This beam rocks on a pin and shares a pallet vehicle's weight between a drive wheel and a caster; 400 are needed a year. With y rearward from the wheel's axis and z up from the floor, it takes a bearing housing with a 62 mm pilot at (0, 90), four M6 screws on an 80 mm circle at 45° and two on its horizontal diameter, a 44 mm pivot boss at (-250, 130), and a caster's seat plate whose top is at (-440, 137.5); the housing's shoulder bears 51 mm inboard of the wheel's middle, and the wheel's side is 25 inboard of it. The wheel pushes up with 1.9 kN and the caster with 2.4 kN, rubber pads 40 long and 10 thick over both must meet a plate at z = 205 after 3° of swing, and a cable tray hangs to z = 148 between y = -184 and -124.

Twist sets the thickness. The wheel's middle stands 43 mm outside the beam's, so 1.9 kN twists it with 82 N m. In 15.88 plate that leans the wheel by about 0.15°; plate half as thick would lean about 1.1°. The thicker plate still leaves 10 mm to the wheel.

Bending is mild. At the shallowest section behind the pivot, 62.6 deep, 1.9 kN x 195 mm gives about 36 MPa.

The back dips to z = 135 under the cable tray, and still clears it when the beam swings up. Two flats at 181 and 184 carry the pads, so both meet the plate at 3°. A 40 mm tab locates the caster's seat.

The outline is laser cut from S235, which welds readily to boss and seat. Welding pulls the beam, so the 62 mm pilot is bored afterwards.

The model, in build123d:

```python
"""Carrier. The rocker's beam, drawn in (y, z): the wheel's housing at its tail, the boss in its middle, the caster's seat under its nose."""

import math
from build123d import *

PLATE_10 = 9.53
PLATE_16 = 15.88
CLEARANCE = {3: 3.4, 4: 4.5, 5: 5.5, 6: 6.6, 8: 9, 10: 11}  # ISO 273 medium
EDGE_BREAK, FINGER_D = 0.3, 12  # long metal blanks are brushed on both faces; the break is drawn on those that a hand meets
WHEEL_D = 180
AXLE_Z = WHEEL_D / 2
PILOT_D = 62
GEAR_PCD = 80
CASTER_Y = 440
CASTER_H = 128
PIVOT_Y, PIVOT_Z, ROCK = -250, 130, 3  # degrees each way: 23 mm between wheel and caster
CARRIER_TAIL, CARRIER_FOOT, CARRIER_BACK, CARRIER_DIP, CARRIER_HUB, ROCKER_SEAT = 52, 36, 135, (-65, -195), 38, (104, 90)  # its back dips under the cable tray
BUMP_PAD = (40, 15, 10)
BUMP_Y = (0, -CASTER_Y)
BOSS_D = 44
SHELF_Z = 205
TAB = 40


def holes(d, points):
    """Round holes in the sketch that is being drawn."""
    with Locations(*points):
        Circle(d / 2, mode=Mode.SUBTRACT)


def edges_between(part, first, second):
    """The edges that a face of the first list shares with one of the second."""
    a, b = ({e for f in faces for e in f.edges()} for faces in (first, second))
    return [e for e in part.edges() if e in a and e in b]


def cut_edges(part, t):
    """The edges of a sheet piece's outline and openings, on both faces, but for holes too small for a finger."""
    cut = [f for f in part.faces() if any(abs(e.length - t) < 0.001 for e in f.edges())]
    return [e for e in edges_between(part, cut, [f for f in part.faces() if f not in cut]) if not e.is_closed or 2 * e.radius > FINGER_D]


def shifted(points, at):
    return [(at[0] + x, at[1] + y) for x, y in points]


def circle_of(pcd, count, start=0):
    return [(pcd / 2 * math.cos(math.radians(a)), pcd / 2 * math.sin(math.radians(a))) for a in range(start, start + 360, 360 // count)]


GEAR_SCREWS, HOUSING_SCREWS = circle_of(GEAR_PCD, 4, 45), circle_of(GEAR_PCD, 2)


def pad_seat(y):
    """The height of the seat of a bump stop at y, which meets the lift plate when the rocker has turned by ROCK."""
    reach, turn = abs(y - PIVOT_Y) + BUMP_PAD[0] / 2, math.radians(ROCK)
    return PIVOT_Z + (SHELF_Z - PIVOT_Z - reach * math.sin(turn)) / math.cos(turn) - BUMP_PAD[2]


brushed = True

horn, nose = (pad_seat(y) for y in BUMP_Y)
half, tip, seat = BUMP_PAD[0] / 2 + 5, -CASTER_Y - ROCKER_SEAT[1] / 2, CASTER_H + PLATE_10
with BuildPart() as carrier:
    with BuildSketch() as outline:
        Polygon((CARRIER_TAIL, CARRIER_FOOT), (CARRIER_TAIL, CARRIER_BACK), (half, horn), (-half, horn), *[(y, CARRIER_BACK) for y in CARRIER_DIP],
                (PIVOT_Y + BOSS_D / 2, PIVOT_Z + CARRIER_HUB), (half + 10 - CASTER_Y, nose), (tip, nose),
                (tip, seat), (tip + ROCKER_SEAT[1] + 10, seat), (PIVOT_Y - BOSS_D / 2, PIVOT_Z - CARRIER_HUB), (-CARRIER_TAIL, CARRIER_FOOT), align=None)
        fillet([v for v in outline.vertices() if v.Y < CARRIER_BACK + 1], 20)
        with Locations((-CASTER_Y, seat)):
            Rectangle(TAB, 2 * PLATE_10 - 4)
        holes(PILOT_D, [(0, AXLE_Z)])
        holes(BOSS_D + 0.2, [(PIVOT_Y, PIVOT_Z)])
        holes(CLEARANCE[6], shifted([*GEAR_SCREWS, *HOUSING_SCREWS], (0, AXLE_Z)))
    extrude(amount=PLATE_16)
    if brushed:
        chamfer([e for e in cut_edges(carrier.part, PLATE_16) if not e.is_closed], EDGE_BREAK)

result = carrier.part
```
